Inside a hollow robot joint, this shaft carries the motor's magnets and turns the gear's cam at up to 3,000 rpm and 2 N m. From the rear face of the front bearing, forward positive, it carries two 30 × 42 × 7 mm ball bearings at 0 to 7 and −38.5 to −31.5 mm, a magnet ring of 34 mm bore at −24 to −6, the cam at 20.5 to 31, a brake disc at −44.7 to −40.8 and an encoder ring at −48.7 to −45.5, the last three with 28 mm bores and a flat 13 mm from the axis. A slowly turning part closes the front at 35.5 mm, a 22 mm tube runs through the middle, the gear's grease must stay out of it, and a 200 N spring preloads the bearings; four shafts are made a year.

Torque is no problem here: 2 N m gives less than 2 MPa of shear, even where the flats thin the wall. Room and run-out decide.

The bore is 23.5 mm, which clears the tube by 0.75 mm. Over the front 15 mm it narrows to 22.5 mm, so a 0.25 mm gap holds the grease back without drag. Outside, the diameters step down from a 38 mm collar, against which the magnet ring sits, to 30 mm bearing seats and 27.98 mm ends. Everything thus goes on from its own end. Flats drive the cam, the brake disc and the encoder ring, and a circlip keeps the cam on.

I choose 42CrMo4, turned, milled for the flats, tempered and then ground. Grinding gives the bearing seats their m5 fit and holds the seats to 0.01 mm of each other.

The model, in build123d:

```python
"""Rotor shaft. z points forward; the rear face of the front bearing lies at z = -25.5"""

from dataclasses import dataclass
from build123d import *

SLIP = 0.04
EDGE = 0.5
HAT_T = 3
BEARING_BORE = 30
BEARING_W = 7
BEARING_SEAT_D = BEARING_BORE + 0.01  # m5
SHAFT_BORE, SHAFT_END_D, SHAFT_FLAT, MAGNET_BORE, SHAFT_COLLAR_D = 23.5, 28, 13, 34, 38
NECK_BORE, NECK_L = 22.5, 15  # gap seal between rotor shaft and cable tube
CAM_BACK = -5
CAM_SINK = 3.5
CLIP_D = 26.6
CLIP_GROOVE = 1.6
BRAKE_L = 11
BRAKE_HUB_Z = 5.5
MOUNT_T = 4
READER_T = 1.6
TRACK_T = 2.5
BOARD_BACK = 26
PAD_T = 1


@dataclass(frozen=True)
class Joint:
    """One size of joint. z runs along the axis toward the output, from the face that is bolted to the mount"""
    size: int
    ring_d: float  # crossed roller bearing
    ring_l: float
    race_d: float
    ring_bore: float
    seal_d: float
    bolt: float
    bolt_pcd: float
    mount_bore: float
    pitch_d: float  # strain wave set
    hat_bore: float
    spline_d: float
    spline_z: float
    spline_pcd: float
    flange_d: float  # output flange
    flange_z: float
    link_screw: float
    link_pcd: float
    stator_d: float  # motor
    stator_bore: float
    stack: float
    stator_l: float
    wall_z: float
    shield_z: float  # rear face of the end shield
    housing_d: float
    rear_bore: float
    shield_pcd: float
    cap_pcd: float

    @property
    def front_z(self):
        return -self.ring_l - HAT_T

    @property
    def stack_z(self):
        return self.wall_z - 1 - (self.stator_l - self.stack) / 2

    @property
    def clip_z(self):
        return self.spline_z - CAM_SINK

    @property
    def board_z(self):
        return self.shield_z - BOARD_BACK

    @property
    def cap_z(self):
        return self.board_z - PAD_T

    @property
    def reader_z(self):
        return self.shield_z - BRAKE_L - MOUNT_T - READER_T


BIG = Joint(size=25, ring_d=110, ring_l=19, race_d=85, ring_bore=68, seal_d=93, bolt=4, bolt_pcd=102, mount_bore=91,
            pitch_d=64, hat_bore=84, spline_d=85, spline_z=9, spline_pcd=76, flange_d=89, flange_z=18, link_screw=6, link_pcd=50,
            stator_d=85, stator_bore=53, stack=16, stator_l=27, wall_z=-26, shield_z=-60, housing_d=114, rear_bore=98, shield_pcd=92.5, cap_pcd=104)


def top(z):
    return Plane.XY.offset(z)


def chamfered(profile):
    """(radius, z) corners of a turned profile that is given as (diameter, z) or (diameter, z, chamfer)."""
    corners, out = [Vector(p[0] / 2, p[1]) for p in profile], []
    for k, p in enumerate(profile):
        here, beside = corners[k], (corners[k - 1], corners[(k + 1) % len(corners)])
        out += [here + (q - here).normalized() * p[2] for q in beside] if len(p) > 2 else [here]
    return [(round(q.X, 4), round(q.Y, 4)) for q in out]


def half_section(profile):
    with BuildSketch(Plane.XZ) as sketch:
        Polygon(*chamfered(profile), align=None)
    return sketch.sketch


def shaft_seats(g):
    """Diameter, from and to of the ground seats: cam, front bearing, magnet ring, rear bearing, brake disc with encoder ring."""
    end_d, hub_z = SHAFT_END_D - 0.02, g.shield_z - BRAKE_HUB_Z
    return [(end_d, CAM_BACK, g.spline_z), (BEARING_SEAT_D, g.wall_z + 0.5, g.wall_z + 1 + BEARING_W), (MAGNET_BORE - SLIP, g.shield_z + 3, g.stack_z + 1),
            (BEARING_SEAT_D, hub_z, g.shield_z + 3), (end_d, g.shield_z - BRAKE_L - TRACK_T, hub_z)]


def shaft_profile(g, stock=0):
    (end_d, _, _), (seat_d, front0, front1), (magnet_d, rear1, collar_z), _, (_, rear_z, rear0) = [(d + 2 * stock, *span) for d, *span in shaft_seats(g)]
    relief_d, abut_d = BEARING_BORE - 0.4, MAGNET_BORE - SLIP
    neck_z = g.spline_z - NECK_L
    return [(SHAFT_BORE, neck_z), (NECK_BORE, neck_z), (NECK_BORE, g.spline_z, 0.3), (end_d, g.spline_z, EDGE + stock), (end_d, CAM_BACK), (relief_d, CAM_BACK), (relief_d, front1 + 1), (seat_d, front1), (seat_d, front0),
            (abut_d, front0, 0.3), (abut_d, collar_z + 2), (SHAFT_COLLAR_D, collar_z + 2, 0.3), (SHAFT_COLLAR_D, collar_z, 0.3), (magnet_d, collar_z), (magnet_d, rear1, EDGE + stock),
            (seat_d, rear1), (seat_d, rear0, 0.3 + stock), (end_d, rear0), (end_d, rear_z, EDGE + stock), (SHAFT_BORE, rear_z, 0.3)]


g = BIG

with BuildPart() as shaft:
    revolve(half_section(shaft_profile(g)), Axis.Z)
    with BuildSketch(top(g.clip_z)):  # circlip groove
        Circle(SHAFT_END_D / 2)
        Circle(CLIP_D / 2, mode=Mode.SUBTRACT)
    extrude(amount=CLIP_GROOVE, mode=Mode.SUBTRACT)
    for z, side in ((CAM_BACK, Align.MIN), (g.shield_z - BRAKE_HUB_Z, Align.MAX)):  # flats for the cam, the brake disc and the encoder
        with Locations((SHAFT_FLAT - 0.03, 0, z)):
            Box(5, SHAFT_END_D, 20, align=(Align.MIN, Align.CENTER, side), mode=Mode.SUBTRACT)

result = shaft.part
```
